- Door in the side of a driverless carrier, in front of the battery. Crews open it without tools other than a screwdriver. 80 a year.
- Datum: the opening's middle, heights above the base plate.
- Opening: 272 mm wide between two fixed covers, with the deck's underside at 243.
- Below: three seats at x 0 and ±104, each with a slot 1.8 mm wide whose floor is at 22. Their outer lips flare 9°, so the panel can tip out.
- Above: two magnetic catches of 40 N under the deck at x ±100, with floating poles that grip the panel itself.
- Screw heads stand 2.2 mm into the opening from both sides, 12 mm behind the outer face, at heights 38 and 205.
- Behind: 20 mm free depth to the battery drawer.
- Outer face flush with the covers; dry, dusty air.

The catches grip the panel directly, so it has to be steel. DC01 of 1.21 mm enters the 1.8 mm slots with 0.3 mm of play on each face. It is laser-cut, folded and powder-coated.

The panel is 271 mm wide and 220.5 mm high, which leaves a 0.5 mm gap at the sides and under the deck. The bottom edge stays plain, because it stands in the seats and must tip out over their flared lips.

A flat sheet of this size would rattle and bend in the hand. Both upright edges therefore have a lip 12 mm deep. The lips run only from 58 to 193 mm above the base plate, since longer ones would meet the screw heads at 38 and 205.

To open it, a screwdriver goes into a notch 16 mm wide and 2 mm deep in the middle of the top edge and pulls the panel off its magnets. There is no handle to catch on passing goods.

The part in build123d (millimetres):

```python
"""Middle panel. z is measured from the floor, 52 below the base plate's top. y = 0 is the outer face, and y runs inward."""

from build123d import *

THIN, THIN_R = 1.21, 1.6
RELIEF = 1.5  # slot beside a flange
WALL_TOP = 295
SEAM_Y, SEAM = 136, 0.5  # where the louvred covers meet the middle panel, and the gap there
PANEL_Z, PANEL_LIP, PANEL_LIP_Z = 74, 12, (110, 245)
PRY_NOTCH = (16, 2)  # for a screwdriver
ON_FLOOR = (Align.CENTER, Align.CENTER, Align.MIN)


def folded(plane, points, thickness, radius):
    """The section of a sheet whose middle runs through the points, bent to that inside radius."""
    with BuildSketch(plane) as section:
        with BuildLine():
            FilletPolyline(*points, radius=radius + thickness / 2)
        trace(line_width=thickness)
    return section.sketch


def add_flange(root, outward, inward, length, depth, thickness=THIN, radius=THIN_R, relief=RELIEF):
    """A flange on a wall. root: the middle of the wall's outer edge there; outward: past that edge; inward: the way it folds."""
    outward, inward, half = Vector(outward), Vector(inward), thickness / 2
    plane, notch = Plane(root, x_dir=inward, z_dir=inward.cross(outward)), radius + 2 * thickness
    with Locations(plane.location * Pos(half, -notch / 2)):
        Box(thickness, notch, length + 2 * relief, mode=Mode.SUBTRACT)
    extrude(folded(plane, [(half, -notch), (half, -half), (depth, -half)], thickness, radius), amount=length / 2, both=True)


half, top = SEAM_Y - SEAM, WALL_TOP - SEAM
with BuildPart() as panel:
    with Locations((0, THIN / 2, PANEL_Z)):
        Box(2 * half, THIN, top - PANEL_Z, align=ON_FLOOR)
    for way in (-1, 1):
        add_flange((way * half, 0, sum(PANEL_LIP_Z) / 2), (way, 0, 0), (0, 1, 0), PANEL_LIP_Z[1] - PANEL_LIP_Z[0], PANEL_LIP)
    with Locations((0, 0, top)):
        Box(PRY_NOTCH[0], 2 * THIN, 2 * PRY_NOTCH[1], mode=Mode.SUBTRACT)

result = panel.part
```
